A panel meter goes in from the front and has no screws. This part holds it from behind.

Measured from the meter's centre and the panel's inside face:
- Meter case: clear polystyrene, 47 mm wide and 20 mm high, with straight sides for 20 mm behind the panel and a flange in front.
- Panel: steel, 0.91 mm thick, opening 47.5 × 20.5 mm.
- The panel's upper edge is 14 mm above the centre; a switch begins 18 mm below it. Shaft holes begin 42 mm to either side.
- The flange must be drawn onto the panel with at least 3 N, so that it does not rattle.
- Fitted by hand, straight on from the rear, in one push; no access from the front.
- The case has no slots or lugs.
- Indoors, 3,000 a year.

With nothing on the case to hook into, the part has to bite the plastic and pull at the same time. A bowed spring plate with a toothed window does both. I cut it by laser from 0.46 mm phosphor bronze strip and bow it; 3,000 a year do not pay for a die.

The plate is 64 × 27 mm, so its ends rest on the panel about 8 mm outside the opening and its top stays below the panel's edge. The middle stands 2 mm off the panel. The window is 20.6 mm high and slides over the case. At each end six saw teeth stand 46.4 mm apart, 0.3 mm into the case on each side.

Above and below the window two strips remain, 6.4 mm wide together. The teeth stand 0.95 mm off the panel, which is as far as they can be pressed down. I estimate about 5 N from the flattened bow, to be tested. The bending moment is then 2.5 N × 8.8 mm = 22 N mm, or 97 MPa, well within a spring bronze.

The model, in CadQuery:

```python
"""Meter clip."""

import cadquery as cq

METER_W = 47
METER_H = 20
CLIP_W, CLIP_H, CLIP_T, CLIP_BOW, CLIP_TEETH, CLIP_BITE = 64, 27, 0.46, 2, 6, 0.3


def clip_window():
    """Saw teeth at both ends bite into the meter's case."""
    step = (METER_H + 0.6) / CLIP_TEETH / 2
    side = [(METER_W / 2 + (-CLIP_BITE if k % 2 else 1.2), (k - CLIP_TEETH) * step) for k in range(2 * CLIP_TEETH + 1)]
    return (
        cq.Workplane("XY")
        .polyline(side + [(-x, -y) for x, y in side])
        .close()
        .extrude(2 * CLIP_BOW)
        .edges("|Z")
        .filter(lambda e: abs(e.Center().x) > METER_W / 2)
        .fillet(0.3)
    )


# The bow's inner radius, and the ends of its outer arc
radius = ((CLIP_W / 2) ** 2 + CLIP_BOW**2) / (2 * CLIP_BOW)
end_x = CLIP_W / 2 * (1 + CLIP_T / radius)
end_z = (radius - CLIP_BOW) * CLIP_T / radius

clip = (
    cq.Workplane("XZ")
    .moveTo(-CLIP_W / 2, 0)
    .threePointArc((0, CLIP_BOW), (CLIP_W / 2, 0))
    .lineTo(end_x, end_z)
    .threePointArc((0, CLIP_BOW + CLIP_T), (-end_x, end_z))
    .close()
    .extrude(CLIP_H / 2, both=True)
    .cut(clip_window())
)

result = clip
```
